Design the track for the end stop of a robot's turning column. The column's dog drags a slider along it and, in a crash, drives the slider into a damper at either end.

Datum: the flat iron pad on the robot's base that this part is fixed to. The track's centreline lies 300 mm from the column's axis, at right angles to the radius.

- Slider: 45 wide, 90 long, 42 high. Its finger, 30 wide and 40 long, rises to 92 above the pad.
- Free travel is 150 mm. Then comes a damper, 40 across and 85 long, with a 65 mm stroke and an M8 thread in its rear face. Its rear end tapers from 40 to 22 across over the last 9 mm.
- Crash: 100 kN along the track. The dog presses on the finger 62 to 92 above the pad.
- The column passes 58 above the pad, out to a radius of 255, and the reducer's case has a radius of 245 about the column's axis.
- The pad may be drilled 20 deep.
- Yearly need: 800.

The slider must run free, yet not tip out when it is hit above its body. So the housing is an upside-down trough with a slotted roof. It is milled from S355 flat bar, 100 x 454 x 55, which leaves 3 mm under the column and 5 beside the reducer.

The track is 410 long: slider 90, travel 150 and two dampers of 85. It has 0.6 mm of play in width and height. The slot is 31 wide and 342 long, so the finger can follow the whole damper stroke before the corner radii begin.

The hit tips the slider with 100 kN × 56 mm = 5.6 kN m. Over about 60 mm of its length that lifts with 93 kN against two roof lips 12.4 thick, or 84 MPa in shear over 45 mm each.

Eight M10 screws and two 12 mm pins hold it. Friction carries only about half of 100 kN. One pin and the screws' shanks take the rest, so they are to be replaced after a crash. For the pins, the column must first be lifted off the base: it reaches 5 mm over the housing, which can rise only 3 mm and has 12 mm of pin to clear.

The part in build123d (millimetres):

```python
"""Stop housing. It lies over the slider, whose finger stands through its roof."""

import math
from dataclasses import dataclass
from build123d import *

UP = (Align.CENTER, Align.CENTER, Align.MIN)
FLIP = Rot(180, 0, 0)
CENTRE = [(0, 0)]


def corners(x, y):
    return [(x / 2, y / 2), (-x / 2, y / 2), (-x / 2, -y / 2), (x / 2, -y / 2)]


THREADS = {3: (0.5, 3.4, 5.5, 2.5), 4: (0.7, 4.5, 7, 3), 5: (0.8, 5.5, 8.5, 4), 6: (1, 6.6, 10, 5), 8: (1.25, 9, 13, 6),
           10: (1.5, 11, 16, 8), 12: (1.75, 13.5, 18, 10), 16: (2, 17.5, 24, 14), 20: (2.5, 22, 30, 17), 24: (3, 25, 36, 19)}
PITCH, CLEAR, HEAD, KEY = ({d: row[k] for d, row in THREADS.items()} for k in range(4))
BIG_DOWEL = 12
BIG_DOWEL_LENGTH = 24
SLIDER, FINGER, SLIDER_TRAVEL, SLIDER_PLAY, DAMPER = (45, 90, 42), (30, 40, 92), 75, 0.6, (40, 85, 65)
STOP_END = 22
STOP_GRIP = 35
TRACK_ROUND = 11
TRACK = 2 * (SLIDER_TRAVEL + DAMPER[1]) + SLIDER[1]
STOP_HOUSING = (100, TRACK + 2 * STOP_END, 55)
STOP_SCREWS, STOP_DOWELS = corners(68, 100) + corners(68, 280), [(-34, -95), (-34, 95)]


def half_section(points, at=Location()):
    """A turned outline of (radius, z) points."""
    with BuildSketch(Plane.XZ) as outline:
        Polygon(*points, align=None)
    return outline.sketch.moved(at)


@dataclass
class Holes:
    """Like holes that go down from z = 0 of a face: drilled, tapped, reamed, or spot-faced from above."""
    name: str
    at: Location
    spots: list
    d: float
    depth: float
    kind: str = "drill"
    pitch: float = 0
    drilled: float = 0
    above: float = 0

    @property
    def lead(self):
        return self.pitch or PITCH[self.d]

    @property
    def core(self):
        return {"tap": round(self.d - self.lead + 0.01, 1) if self.kind == "tap" else 0,
                "ream": self.d - 0.2 if self.d < 13 else math.floor(2 * self.d - 0.2) / 2}.get(self.kind, self.d)

    @property
    def core_depth(self):
        return self.drilled or self.depth + (3 * self.lead if self.kind == "tap" else 0)


def hole_tools(patterns):
    """What drills, taps and reamers take away."""
    tools = []
    for holes in patterns:
        r, core = holes.d / 2, holes.core / 2
        foot = [(core, -holes.depth), (core, -holes.core_depth)] if holes.core_depth > holes.depth else []
        with BuildPart(mode=Mode.PRIVATE) as hole:
            revolve(half_section([(0, holes.above), (r, holes.above), (r, -holes.depth), *foot, (0, -holes.core_depth)]), Axis.Z)
        tools += [hole.part.solid().moved(holes.at * Pos(*spot)) for spot in holes.spots]
    return tools


DAMPER_SEATS = [Pos(0, side * TRACK / 2, SLIDER[2] / 2) * Rot(90 * side, 0, 0) for side in (1, -1)]
STOP_ENDS = [at * Pos(0, 0, -STOP_END) * FLIP for at in DAMPER_SEATS]
STOP_TRACK, STOP_SLOT = (SLIDER[0] + SLIDER_PLAY, TRACK), (FINGER[0] + 1, FINGER[1] + 2 * (SLIDER_TRAVEL + DAMPER[2] + TRACK_ROUND))
STOP_HOLES = [Holes("counterbores", Pos(0, 0, STOP_HOUSING[2]), STOP_SCREWS, 18, STOP_HOUSING[2] - STOP_GRIP, "spot"),
              Holes("base screws", FLIP, STOP_SCREWS, CLEAR[10], STOP_GRIP + 1),
              Holes("dowels", FLIP, STOP_DOWELS, BIG_DOWEL, BIG_DOWEL_LENGTH / 2 + 1, "ream"),
              *[Holes("damper screw", at, CENTRE, CLEAR[8], STOP_END + 1) for at in STOP_ENDS]]

with BuildPart() as housing:
    Box(*STOP_HOUSING, align=UP)
    for size, height in ((STOP_TRACK, SLIDER[2] + SLIDER_PLAY), (STOP_SLOT, STOP_HOUSING[2])):
        with BuildSketch():
            RectangleRounded(*size, TRACK_ROUND)
        extrude(amount=height, mode=Mode.SUBTRACT)
    add(hole_tools(STOP_HOLES), mode=Mode.SUBTRACT)

result = housing.part
```
